At the back of a servo motor a round room, 112 mm in diameter, holds the position sensor and its leads, and the motor's 400 V leads pass through it. Its metal is earthed. We need something to close it against oil and coolant spray (IP65) that comes off for setting the sensor. The end face round the room is a cross with arms 86 wide that reach 70 mm from the axis, the upper one 79. It offers four M4 threads, 62 mm to the left and right of the axis and 27 above and below, and two 4 mm dowels that stand 4 mm proud at 27 right, 62 up and 27 left, 62 down. The turning shaft's tail stands 3 mm out of the face. No outside load acts on the part; 600 are needed a year.

With no load to carry, the part has to seal, clear the shaft and, since 400 V leads lie behind it, be earthed. For that its joint face and the end face stay free of paint, and the screws press them together metal on metal. I cast it in sand from A356, 16 mm deep with a 5 mm back. The 11 mm room inside leaves 8 mm between the shaft's tail and the back. No lead may hang in that gap, where the turning tail would chafe it through: all are tied back beside the sensor before the cover goes on.

Its outline is a plain cross, 140 mm both ways, with 1 degree of draft outside and 2 inside so that the pattern leaves the sand. An O-ring groove, 2.65 wide and 1.5 deep, runs round the opening in the milled joint face. The screws lie 67.6 mm from the axis, outside that ring, so their holes need no seals of their own. Their heads sink into 4.5 mm counterbores, which leave 11.5 mm of metal under them. Two drilled holes go over the dowels, which line its outline up with the end face.

CAD program (CadQuery, mm):

```python
"""Rear cover."""

from math import radians, tan
import cadquery as cq

BREAK = 0.5
CORD, GROOVE_W, GROOVE_DEPTH = 2, 2.65, 1.5  # O-rings and their grooves
CAST_R = 3
DRAFT = 1
POCKET_DRAFT = 2
CLEAR = {3: 3.4, 4: 4.5, 5: 5.5}
COUNTERBORE_D, COUNTERBORE_DEPTH = 8, 4.5  # for M4
PIN_MOUTH_D = 4.8
DOWEL_L, DOWEL_SUNK, DOWEL_HOLE_D = 8, 4, 4.3  # two dowels place the cover, which fits just as well turned by 180 degrees
DOWEL_HOLE_DEPTH = DOWEL_L - DOWEL_SUNK + BREAK
COVER_L = 16
CROSS_W = 140
ARM_W = 86
CROSS_R = 12
ARM_R = 1.5
RESOLVER_ROOM_D = 112
COVER_WALL, COVER_EDGE_R, COVER_RING_D = 5, 1, 118
COVER_SCREW_PITCH = (124, 54)

COVER_SPOTS = [(i * COVER_SCREW_PITCH[0] / 2, j * COVER_SCREW_PITCH[1] / 2) for i, j in ((1, 1), (-1, 1), (-1, -1), (1, -1))]
COVER_DOWEL_SPOTS = [(-y, x) for x, y in COVER_SPOTS[1::2]]


def cross_outline(grow):
    """The outline of the cover's cross, moved out by that much all round."""
    width, arm = CROSS_W + 2 * grow, ARM_W + 2 * grow
    inside = (arm / 2 + 1, arm / 2 + 1, 1)
    return (
        cq.Sketch()
        .rect(width, arm)
        .rect(arm, width)
        .clean()
        .reset()
        .vertices(">X or <X or >Y or <Y")
        .fillet(ARM_R + grow)
        .reset()
        .vertices(cq.selectors.BoxSelector(tuple(-c for c in inside), inside))
        .fillet(CROSS_R - grow)
        .reset()
    )


def cover_casting():
    """The cover as cast."""
    lean, depth = tan(radians(POCKET_DRAFT)), COVER_L - COVER_WALL
    room = (
        cq.Workplane("XZ")
        .polyline([(0, 0), (RESOLVER_ROOM_D / 2, 0), (RESOLVER_ROOM_D / 2 - depth * lean, depth), (0, depth)])
        .close()
        .revolve(360, (0, 0, 0), (0, 1, 0))
        .faces(">Z")
        .edges()
        .fillet(CAST_R)
    )
    return (
        cq.Workplane(cq.Plane(origin=(0, 0, COVER_L), xDir=(1, 0, 0), normal=(0, 0, -1)))
        .placeSketch(cross_outline(COVER_L * tan(radians(DRAFT))))
        .extrude(COVER_L, taper=DRAFT)
        .faces(">Z")
        .edges()
        .fillet(COVER_EDGE_R)
        .cut(room)
    )


def dowel_holes(spots):
    """Blind holes into the joint face, with a lead-in, that go over the dowels."""
    r, mouth = DOWEL_HOLE_D / 2, PIN_MOUTH_D / 2
    hole = (
        cq.Workplane("XZ")
        .polyline([(0, 0), (mouth, 0), (r, mouth - r), (r, DOWEL_HOLE_DEPTH), (0, DOWEL_HOLE_DEPTH + r * tan(radians(20)))])
        .close()
        .revolve(360, (0, 0, 0), (0, 1, 0))
        .val()
    )
    return cq.Workplane("XY").pushPoints(spots).eachpoint(lambda loc: hole.moved(loc))


groove = (
    cq.Workplane("XY")
    .circle((COVER_RING_D + CORD + GROOVE_W) / 2)
    .circle((COVER_RING_D + CORD - GROOVE_W) / 2)
    .extrude(GROOVE_DEPTH)
)

result = (
    cover_casting()
    .cut(groove)
    .faces(">Z")
    .workplane(origin=(0, 0, 0))
    .pushPoints(COVER_SPOTS)
    .cboreHole(CLEAR[4], COUNTERBORE_D, COUNTERBORE_DEPTH)
    .cut(dowel_holes(COVER_DOWEL_SPOTS))
)
```
